Small part, tight space. On a pool robot, an elastic toothed track runs over a roller's pulley and could walk off its outer end. Please stop it there.

Heights are from the end face of the pulley's hub. The pulley's toothed rim ends at 3.1, and its bore there is 47.2 mm. The track's back runs on a diameter of 55.3. The side cover begins at 6.0 and must not be touched. An M4 x 12 pan-head screw on the axis, with a head 8 across and 3.1 high, holds the pulley on its axle through a 2.5 mm floor; it can hold your part as well, but needs 8 mm left in the axle.

The track pushes sideways with about 10 N. It comes off for service, under chlorinated water the rest of the time. 80,000 a year.

A flat disc on the rim would leave the screw's head standing out into the cover. So the flange is a dish: its floor drops into the rim and lies on the hub, and the head sinks into it.

The floor is 1.5 mm thick, and the head's 3.1 mm ends level with the flange's outside at 4.6, which leaves 1.4 mm to the cover. The screw spends 1.5 + 2.5 mm on the two floors and keeps 8 in the axle.

The dish is 46.2 mm across at its foot and slightly wider at the top, so it drops freely into the bore of 47.2. The rim is 58 mm across and stands 1.35 mm above the track's back.

It is moulded in acetal, which lets the track's edge slide. The one hole, 4.5 mm, lies along the draw, so a plain two-part mould makes it.

The part in FreeCAD (millimetres):

```python
"""Pulley flange. Keeps the track on. Its dish lies in the pulley's rim and takes the screw's head. The origin is on the pulley's hub"""

import math
import FreeCAD as App
import Part
from FreeCAD import Vector

WALL = 2.5
RUN = 0.3  # taken off the dish's radius; in the bore of 47.2 its foot has 0.5 of play a side
LARGE_CLEAR = 4.5
FLANGE_D = 58
AXLE_SEAT = 22.5
CHAMFER = 0.5
PITCH = 5
PITCH_LINE = 0.42
GROOVE_DEPTH = 1.25
ROLLER_TEETH = 34
PULLEY_X, BELT_LANE, PULLEY_FLANGE_T, TRACK_LANE = 179.5, 8.7, 2.8, 16.6
TRACK_LANE_X = PULLEY_X + BELT_LANE + PULLEY_FLANGE_T
THIN_FLANGE = 1.5
THIN = 2


def turned(points):
    """Revolves an outline of (radius, z) about z."""
    corners = [Vector(r, 0, z) for r, z in points]
    face = Part.Face(Part.makePolygon(corners + corners[:1]))
    return face.revolve(Vector(0, 0, 0), Vector(0, 0, 1), 360)


def pulley_r(teeth):
    return teeth * PITCH / math.pi / 2 - PITCH_LINE


def rim_bore(teeth):
    return 2 * (pulley_r(teeth) - GROOVE_DEPTH - THIN)


PULLEY_TOP = PULLEY_X + AXLE_SEAT + WALL
DISH_DEPTH = TRACK_LANE_X + TRACK_LANE - PULLEY_TOP

dish, top = rim_bore(ROLLER_TEETH) / 2 - RUN, DISH_DEPTH + THIN_FLANGE
flange = turned([(LARGE_CLEAR / 2, 0), (dish - CHAMFER, 0), (dish, CHAMFER), (dish + 0.1, DISH_DEPTH), (FLANGE_D / 2, DISH_DEPTH), (FLANGE_D / 2, top),
                 (dish - THIN_FLANGE + 0.2, top), (dish - THIN_FLANGE, THIN_FLANGE), (LARGE_CLEAR / 2, THIN_FLANGE)])

# the dish's inner wall is rounded at its mouth and its floor
rounded = (dish - THIN_FLANGE + 0.2, dish - THIN_FLANGE)
edges = [e for e in flange.Edges
         if isinstance(e.Curve, Part.Circle) and any(abs(e.Curve.Radius - r) < 1e-3 for r in rounded)]
flange = flange.makeFillet(0.5, edges)

result = flange
Part.show(result)
```
